- Housing of a desktop robot arm. It stands on the bench and carries the turning arm. Datum: the arm's vertical axis at bench level, front at -y, mm.
- Bearing 65 OD x 7, underside at z 41: 6 N down and 0.8 N m of tilt.
- Turning disc 70 x 2 above it, top at z 53.
- Drive mount under the bearing, centred by a 64.85 spigot and drawn up against z 32.5 by M2 countersunk screws at (±30, ±35.5).
- Circuit board 79 square, z 27 to 28.6. Bottom plate 79.5 square, z 2.5 to 5. Both have their corners notched back to ±34.
- M3 bench screws at (±38, ±38). Round each, a rubber foot 6 across and 0.5 thick is glued under the housing.
- Right wall: XT30 plug at y 21, z 24.4; USB-B at y 3, z 21.4.
- Back wall: pump plug at x 16, z 24.6; snap-in rocker switch, cut-out 19.2 x 13, at x -14.5, z 12.
- Front: two push keys, 3.2 wide, at x 10 and 21.3, z 23. They ride on leaves 4 wide, which rise to z 25.7 from a bar 19.3 x 4, glued in at z 4 to 8. Top: 3 mm lamp stem at (34, -25).
- Footprint limit 100 x 100. 200 a year, indoors.

Box, collar and bearing seat have to be one stiff piece with openings in the top and three walls. At 200 a year without a mould, that is a resin print. It is printed upright and open underneath, so the supports stand inside and the visible deck stays clean.

The box is 85 mm square with 2.5 mm walls. A 75 mm collar rises from it to z 53, with a 2.5 mm blend at its root. The bearing rests on a ledge 1.6 mm wide. The ledge's underside slopes at 45°, which thickens its root. The seat is 65.15 mm across, leaving a film for retaining compound, so the print need not hold a press fit.

The bench screws run through 7 mm tubes in the corners. Their clamping force goes straight down to the bench and doesn't bend the deck. At both ends of the switch the wall is thinned to 1.7 mm for its catches. Behind the keys it is 1 mm, with pockets for the parts that carry them, and each key has a slit of up to 0.4 mm round it.

The part in build123d (millimetres):

```python
"""Base shell."""

from build123d import *

M2_HOLE = 2.4
LEAD_IN = 0.5
GLUE_PLAY = 0.2  # on the diameter of a printed hole
TICK_W, TICK_DEPTH, TICK_L = 0.6, 0.4, 4  # zero mark on the collar's rim; the turning disc has one to match
BASE_W, BASE_H, BASE_R, BASE_EDGE = 85, 35, 4, 1.5
WALL = 2.5
BASE_LIFT = 0.5  # the feet stand out so far
CEILING = BASE_H - WALL
FLOOR_Z, FLOOR_T = 2.5, 2.5
FLOOR = FLOOR_Z + FLOOR_T
INSIDE = BASE_W / 2 - WALL
CORNERS = [(1, 1), (-1, 1), (-1, -1), (1, -1)]
DECK_SCREWS = [(30 * a, 35.5 * b) for a, b in CORNERS]
BENCH_HOLES = [(38 * a, 38 * b) for a, b in CORNERS]  # M3 cap screws into the bench pass right through; their heads bear on the deck, round the lead-in
BENCH_HOLE_D, POST_D = 3.4, 7
STANDOFF_L = 22
TAB_X, TAB_Z, TAB_D, TAB_NECK, TAB_ROOT, TAB_SLIT = (10, 21.3), 23, 3.2, 1.9, 2.7, 0.4  # keyhole-shaped keys over the two buttons
TAB_JOINT = 0.25
KEY_SKIN = 1
KEY_BAR = (4, 8)
KEY_PLAY = 0.15
LEAF_W = 4
LAMP_AT = (34, -25)
LAMP_STEM_D = 3
INLET_Y, INLET_DOWN, INLET_HOLE = 21, 2.6, (12.5, 7.5)  # passes the whole body of an XT30 plug, 10.2 x 5.2
USB_Y, USB_DOWN, USB_HOLE = 3, 5.6, (10, 9.5)  # USB type B plug
PORT_X, PORT_DOWN, PORT_HOLE = 16, 2.4, (13, 6)  # JST PH plug of pump and vent valve; in the back wall, as the keys take the front one
SWITCH_X, SWITCH_Z = -14.5, 12  # in the back wall
SWITCH_PANEL, SWITCH_EXTRA = 1.7, 0.2  # the wall is thinned for its catches, and the cut-out is that much longer in a panel over 1.5
ROCKER_SWITCH_CUT_L = 19.2  # cut-out length
ROCKER_SWITCH_CUT_W = 13  # cut-out width
BOARD_FACE = FLOOR + STANDOFF_L
COLLAR_D, COLLAR_BLEND = 75, 2.5
TABLE_D = 70
TABLE_T = 2
TABLE_TOP = 53
TABLE_Z = TABLE_TOP - TABLE_T
TABLE_GAP = 0.5
BEARING_OD = 65
BEARING_Z = 41
COLLAR_SEAT_D = BEARING_OD + 0.15  # the outer ring is set in retaining compound
OUTER_SHOULDER_D = 62
SHOULDER_T = 2
UP = (Align.CENTER, Align.CENTER, Align.MIN)
BEHIND_KEYS = Plane.XZ.offset(BASE_W / 2 - KEY_SKIN)


def at(points, z=0):
    return [(x, y, z) for x, y in points]


def tick():
    """A zero mark in the face z = 0, from the origin along x."""
    with BuildPart() as mark:
        Box(TICK_L, TICK_W, 2 * TICK_DEPTH, align=(Align.MIN, Align.CENTER, Align.CENTER))
    return mark.part


def key_outline(slit=0, joint=0):
    with BuildSketch() as outline:
        with Locations(*[(x, TAB_Z) for x in TAB_X]):
            Circle(TAB_D / 2 + slit)
            Rectangle(TAB_NECK + 2 * slit, TAB_ROOT + joint, align=(Align.CENTER, Align.MIN))
    return outline.sketch


def leaf_outline(play=0):
    with BuildSketch() as outline:
        with Locations(*[(x, KEY_BAR[1]) for x in TAB_X]):
            Rectangle(LEAF_W + 2 * play, TAB_Z + TAB_ROOT - KEY_BAR[1] + play, align=(Align.CENTER, Align.MIN))
    return outline.sketch


def key_bar_outline(play=0):
    with BuildSketch() as outline:
        with Locations((sum(TAB_X) / 2, sum(KEY_BAR) / 2)):
            Rectangle(TAB_X[1] - TAB_X[0] + 2 * (LEAF_W + play), KEY_BAR[1] - KEY_BAR[0] + 2 * play)
    return outline.sketch


with BuildPart() as shell:
    with BuildSketch(Plane.XY.offset(BASE_LIFT)):
        RectangleRounded(BASE_W, BASE_W, BASE_R)
    extrude(amount=BASE_H - BASE_LIFT)
    fillet(shell.edges().filter_by(Plane.XY), BASE_EDGE)
    with Locations((0, 0, BASE_H)):
        Cylinder(COLLAR_D / 2, TABLE_TOP - BASE_H, align=UP)
    fillet(shell.faces().filter_by(Plane.XY).sort_by(Axis.Z)[1].inner_wires()[0].edges(), COLLAR_BLEND)
    fillet(shell.faces().sort_by(Axis.Z)[-1].edges(), BASE_EDGE)
    with BuildSketch():  # open underneath, with a tube in each corner
        RectangleRounded(2 * INSIDE, 2 * INSIDE, BASE_R - WALL)
        with Locations(*BENCH_HOLES):
            Circle(POST_D / 2, mode=Mode.SUBTRACT)
    extrude(amount=CEILING, mode=Mode.SUBTRACT)
    with BuildSketch(Plane.XZ):  # the drive mount's bore, the bearing's shoulder and seat, and the turning disc's recess
        seat, lip, well, floor = COLLAR_SEAT_D / 2, OUTER_SHOULDER_D / 2, TABLE_D / 2 + TABLE_GAP, TABLE_Z - 0.5
        under = BEARING_Z - SHOULDER_T
        Polygon((0, CEILING), (seat + LEAD_IN, CEILING), (seat, CEILING + LEAD_IN), (seat, under - seat + lip), (lip, under), (lip, BEARING_Z), (seat, BEARING_Z),
                (seat, floor - LEAD_IN), (seat + LEAD_IN, floor), (well, floor), (well, TABLE_TOP), (0, TABLE_TOP), align=None)
    revolve(axis=Axis.Z, mode=Mode.SUBTRACT)
    add(Pos(0, TABLE_D / 2, TABLE_TOP) * Rot(0, 0, 90) * tick(), mode=Mode.SUBTRACT)
    with Locations(*at(DECK_SCREWS, BASE_H)):
        CounterSinkHole(M2_HOLE / 2, 2.25, WALL, 90)
    with Locations(*at(BENCH_HOLES, BASE_H)):
        CounterSinkHole(BENCH_HOLE_D / 2, 2.1, counter_sink_angle=90)
    with Locations((*LAMP_AT, BASE_H)):
        Hole((LAMP_STEM_D + GLUE_PLAY) / 2)
    extrude(BEHIND_KEYS * leaf_outline(2 * TAB_SLIT), KEY_SKIN - WALL, mode=Mode.SUBTRACT)
    extrude(BEHIND_KEYS * key_bar_outline(KEY_PLAY), KEY_SKIN - WALL, mode=Mode.SUBTRACT)
    extrude(BEHIND_KEYS * key_outline(TAB_SLIT, TAB_JOINT), KEY_SKIN, mode=Mode.SUBTRACT)
    with BuildSketch(Plane.YZ.offset(INSIDE)):
        with Locations((INLET_Y, BOARD_FACE - INLET_DOWN)):
            RectangleRounded(*INLET_HOLE, 1)
        with Locations((USB_Y, BOARD_FACE - USB_DOWN)):
            RectangleRounded(*USB_HOLE, 1)
    extrude(amount=WALL, mode=Mode.SUBTRACT)
    with BuildSketch(Plane((PORT_X, INSIDE, BOARD_FACE - PORT_DOWN), x_dir=(1, 0, 0), z_dir=(0, 1, 0))):  # flared, for the fingertips
        RectangleRounded(*PORT_HOLE, 0.5)
    extrude(amount=WALL, taper=-30, mode=Mode.SUBTRACT)
    with Locations((SWITCH_X, BASE_W / 2, SWITCH_Z)):
        Box(ROCKER_SWITCH_CUT_L + SWITCH_EXTRA, 2 * WALL, ROCKER_SWITCH_CUT_W, mode=Mode.SUBTRACT)
    with Locations((SWITCH_X, INSIDE, SWITCH_Z)):
        Box(ROCKER_SWITCH_CUT_L + 4, 2 * (WALL - SWITCH_PANEL), ROCKER_SWITCH_CUT_W, mode=Mode.SUBTRACT)

result = shell.part
```
